This frame ends the middle of a drone's pod and takes its removable tail section. Datum: on the ground, under the seam's middle. The pod is 260 mm wide, from 140 to 435 mm high, with a 1.2 mm skin.

Four 10 mm tubes end 15 mm ahead, at ±82 mm, 173 high, and ±115, 290 high. A 196 mm cylinder, centred 248 high, slides through; its retainer pulls back with 150 N on M5 screws at ±106, same height, seated 3 mm behind. A 1.2 mm tray, 214 wide, ends 25 mm ahead at 360 high. A 26 × 18 mm gas sensor hangs 22 ahead, 34 left, 426 high.

The tail section's M5 screws meet it 55 mm behind at 426 high, and 26 behind at ±50, 147 high. They take 42 N m at landing. A 22 mm connector faces rearward 13 mm behind, 37 right, 410 high. Sixty a year, by hand-opened joint.

Many small seats have to sit in one thin frame, and only 60 are needed, so it is sintered in PA12 without tooling and left bare for bonding.

A band 14 mm wide and 1.3 mm thick bonds to the skin, and a 2 mm web stiffens it. Behind the seam a 12 mm spigot, 1.5 mm thick and thinner at its edge, centres the tail section. Three tongues carry M5 inserts: one on top, 22 × 12 mm, and two below, 16 × 8 mm. Between them the landing moment becomes 42 / 0.28 = 150 N, which they share with the spigot.

The middle is bored to 198 mm, so the cylinder passes with 1 mm all round. Each tube gets a blind socket 14 mm deep in a 22 mm boss. Two more bosses hold the retainer's inserts. The tray slides into 1.5 mm slots, and the connector sits in a keyed seat. A pad under the roof takes the sensor.

The part in FreeCAD (millimetres):

```python
"""Aft ring. Takes the rear of the pod, the longerons' rear ends, the tank's retainer, the tray's end and the leak sensor.

x forward, y left, z up. The origin is on the ground, 330 mm ahead of the brief's datum, so the seam lies at x = -330.
"""

import math
import FreeCAD as App
import Part
from FreeCAD import Vector

X, Y, Z = Vector(1, 0, 0), Vector(0, 1, 0), Vector(0, 0, 1)
SIDES = (1, -1)                             # left, right
BOND, SLIP = 0.2, 0.3                       # on the diameter of a bonded seat, and of one that slides together
INSERT = {2.5: 5, 3: 6, 4: 8, 5: 8}         # lengths of the heat-set inserts
CREASE = 304
POD = (130, 140, 435, CREASE, 2.8, 4, 9)
POD_WALL = 1.2
LINING = POD_WALL + BOND / 2                # from the outside to the frames
NOSE_SEAM = 380
REAR_SEAM = -330
SPIGOT, SPIGOT_INSET, SPIGOT_WALL, BAND = 12, 2.8, 1.5, 14      # the laps at the ring seams, and the width by which a frame is bonded
TONGUE_TOP, TONGUE_LOW, TONGUE_Y = (414, 426), (147, 155), 50   # the tongues that the thumb screws enter
LEAD_IN = 2
REAR_LOCKS = (-385, -356)
SEAM_PLUG = (-37, 410)                      # y and z of the connector that each ring seam closes
TANK_D = 196
TANK_Z = 248
LONGERON_D, LONGERON_X, LONGERONS = 10, (-315, 372), ((82, 173), (115, 290))
RETAINER_X, RETAINER_Y = REAR_SEAM - 3, 106
TRAY_T = 1.2
TRAY_Z = 360
TRAY_X = (-305, 27)
TRAY_HALF = 107
LEAK_SENSOR_AT = (-308, 34, 426)
DRIVE_SOCKET = (22, 20)
PLUG_FLAT = 1.5


def spline(points, start, end):
    """A cubic spline through points at parameters 0, 1, 2..., with the given derivatives at its ends."""
    n = len(points) - 1
    first, last = points[0] + start / 3, points[-1] - end / 3
    held, ratio = first, 0.0
    steps = []
    for i in range(1, n):
        low = 3 if i == 1 else 2
        high = 3 if i == n - 1 else 2
        pivot = (7 if i in (1, n - 1) else 8) - low * ratio
        held, ratio = (points[i] * 12 - held * low) / pivot, high / pivot
        steps.append((held, ratio))
    poles = [points[-1], last]
    for held, ratio in reversed(steps):
        poles.append(held - poles[-1] * ratio)
    poles += [first, points[0]]
    poles.reverse()
    curve = Part.BSplineCurve()
    curve.buildFromPolesMultsKnots(poles, [4] + [1] * (n - 1) + [4], [float(k) for k in range(n + 1)], False, 3)
    return curve.toShape()


def section(x, half, z0, z1, mid, n_above, n_below, lean):
    """The outline across X at x, widest at height mid. n: 2 an ellipse, 4 nearly square. Sides that lean meet in a crease."""
    count = 16
    edges = []
    for high, power in ((z1 - mid, n_above), (z0 - mid, n_below)):
        slant = math.tan(math.radians(lean)) * abs(high)
        turns = [k * math.pi / 400 for k in range(401)]
        rise = [math.sin(t) ** (2 / power) if 0 < k < 400 else 0 for k, t in enumerate(turns)]
        fine = [((half - slant * r) * math.copysign(abs(math.cos(t)) ** (2 / power), math.cos(t)), mid + high * r) for t, r in zip(turns, rise)]
        run = [0.0]
        for a, b in zip(fine, fine[1:]):
            run.append(run[-1] + math.dist(a, b))
        points = [Vector(x, *fine[0])]
        for k in range(1, count):
            s = run[-1] * k / count
            i = sum(r <= s for r in run) - 1
            part = (s - run[i]) / (run[i + 1] - run[i])
            points.append(Vector(x, *(a + (b - a) * part for a, b in zip(fine[i], fine[i + 1]))))
        points.append(Vector(x, *fine[-1]))
        speed = run[-1] / count / math.hypot(slant, high)
        edges.append(spline(points, Vector(0, -slant, high) * speed, Vector(0, -slant, -high) * speed))
    return Part.Wire(edges)


def hull(x0, x1, inset=0.0):
    """A length of the pod's parallel middle, smaller all round by inset."""
    half, belly, back, *rest = POD
    return Part.makeLoft([section(x, half - inset, belly + inset, back - inset, *rest) for x in (x0, x1)], True)


def slab(x, y, z):
    """A block between two values on each axis."""
    return Part.makeBox(*(abs(b - a) for a, b in (x, y, z)), Vector(*(min(v) for v in (x, y, z))))


def about(middle, size):
    return middle - size / 2, middle + size / 2


ALL = (-2500, 2500)


def rod(at, way, d, length):
    return Part.makeCylinder(d / 2, length, Vector(*at), way)


def keyed(d, length, grow=0.0):
    """A connector's body or its seat, from z = 0 along Z: round, with a flat on +X."""
    return rod((0, 0, 0), Z, d + 2 * grow, length).cut(slab((d / 2 - PLUG_FLAT + grow, d), ALL, ALL))


def keyed_seat(place, half):
    """For a connector that lies under place, with a lead-in, and the way for its leads behind a shoulder."""
    down = (place * App.Placement(Vector(0, 0, 0), App.Rotation(X, 180))).toMatrix()
    d, length = half
    bodies = [keyed(d, length, BOND / 2), Part.makeCone(d / 2 + 0.6, d / 2 - 2, 2.6), rod((0, 0, 0), Z, d - 4, length + 20)]
    return [body.transformed(down) for body in bodies]


def insert_hole(at, way, d):
    """For a heat-set insert whose face is at a point and looks along way, with room for the screw's tip below it."""
    return rod(at, -way, d + 1, INSERT[d] + 1.5)


RETAINER_SEATS = [(RETAINER_X, s * RETAINER_Y, TANK_Z) for s in SIDES]
REAR_PLUG = App.Placement(Vector(REAR_SEAM - SPIGOT - 1, *SEAM_PLUG), App.Rotation(Z, Y, -X, "ZXY"))


def seam_locks(top_x, belly_x):
    """The faces of the three inserts at a ring seam, and the ways they look."""
    return [((top_x, 0, TONGUE_TOP[1]), Z), *(((belly_x, s * TONGUE_Y, TONGUE_LOW[0]), -Z) for s in SIDES)]


def hoop(x0, x1, depth):
    """What lies within depth of the skin's inside, and all beyond it."""
    return slab((x0, x1), about(0, 300), (100, 480)).cut(hull(x0, x1, LINING + depth))


def longeron_holes():
    return [rod((LONGERON_X[0], s * y, z), X, LONGERON_D + BOND, LONGERON_X[1] - LONGERON_X[0] + 1) for y, z in LONGERONS for s in SIDES]


def tongue(x0, x1, y, width, z, outer):
    """From x0 to its tip at x1, with a lead-in on its outer face."""
    inner, back = sum(z) - z[outer], math.copysign(2 * LEAD_IN, x0 - x1)
    edge = [(x0, inner), (x1, inner), (x1, z[outer] + math.copysign(LEAD_IN, inner - z[outer])), (x1 + back, z[outer]), (x0, z[outer])]
    corners = [Vector(x, y - width / 2, height) for x, height in edge]
    return Part.Face(Part.makePolygon(corners + corners[:1])).extrude(Y * width)


def spigot(seam, way):
    """A thin lip whose outside draws in toward its edge."""
    half, belly, back, *rest = POD
    steps = ((0, SPIGOT_INSET), (SPIGOT - 4, SPIGOT_INSET), (SPIGOT, SPIGOT_INSET + SPIGOT_WALL - 0.8))
    lip = Part.makeLoft([section(seam + x * way, half - inset, belly + inset, back - inset, *rest) for x, inset in steps], True, True)
    return lip.cut(hull(seam, seam + SPIGOT * way, SPIGOT_INSET + SPIGOT_WALL))


def lap(seam, way, locks, fittings, plug, socket):
    """The male half of a ring seam: a band and a web inside the middle skins, a spigot, three tongues, and the seat of a socket."""
    root = seam - BAND * way
    ring = hoop(root, seam, 1.3)
    ring = ring.fuse([hoop(seam - 2 * way, seam, 7), slab((root, seam), about(0, 22), (TONGUE_TOP[0], 480)), *fittings]).removeSplitter()
    ring = ring.fuse([slab((root, seam), about(SEAM_PLUG[0], 12), (SEAM_PLUG[1], 480)), *(slab((root, seam), about(s * TONGUE_Y, 16), (100, TONGUE_LOW[1])) for s in SIDES)]).removeSplitter()
    ring = ring.common(hull(REAR_SEAM, NOSE_SEAM, LINING))
    ring = ring.fuse(spigot(seam, way)).removeSplitter()
    ring = ring.fuse([tongue(seam, locks[0] + 11 * way, 0, 22, TONGUE_TOP, 1), *(tongue(seam, locks[1] + 11 * way, s * TONGUE_Y, 16, TONGUE_LOW, 0) for s in SIDES)]).removeSplitter()
    ring = ring.fuse(rod((0, 0, 0), -Z, socket[0] + 4, SPIGOT + 1 + BAND).transformed(plug.toMatrix())).removeSplitter()
    for body in keyed_seat(plug, socket):
        ring = ring.cut(body)
    return ring.cut([*longeron_holes(), *(insert_hole(at, out, 5) for at, out in seam_locks(*locks))])


def tray_ears(x0, x1):
    return [slab((x0, x1), (s * (TRAY_HALF - 4), s * 140), (TRAY_Z - 2.5, TRAY_Z + TRAY_T + 2.5)) for s in SIDES]


def tray_slot():
    return slab((REAR_SEAM - SPIGOT, TRAY_X[1]), about(0, 2 * TRAY_HALF + 0.6), (TRAY_Z, TRAY_Z + TRAY_T + SLIP))


fittings = [*tray_ears(REAR_SEAM, TRAY_X[0] + 8), slab((REAR_SEAM, LEAK_SENSOR_AT[0] + 11), about(LEAK_SENSOR_AT[1], 22), (LEAK_SENSOR_AT[2], 480))]
for s in SIDES:
    fittings += [slab((REAR_SEAM, REAR_SEAM + BAND), (s * (RETAINER_Y - 7), s * 140), about(TANK_Z, 15)), *(rod((REAR_SEAM, s * y, z), X, 22, LONGERON_X[0] + 14 - REAR_SEAM) for y, z in LONGERONS)]
ring = lap(REAR_SEAM, -1, REAR_LOCKS, fittings, REAR_PLUG, DRIVE_SOCKET)
ring = ring.fuse([rod(seat, X, 13, 6) for seat in RETAINER_SEATS]).removeSplitter()
ring = ring.cut([tray_slot(), rod((REAR_SEAM - SPIGOT, 0, TANK_Z), X, TANK_D + 2, 60), *(insert_hole(seat, -X, 5) for seat in RETAINER_SEATS)])

result = ring.removeSplitter()
Part.show(result)
```
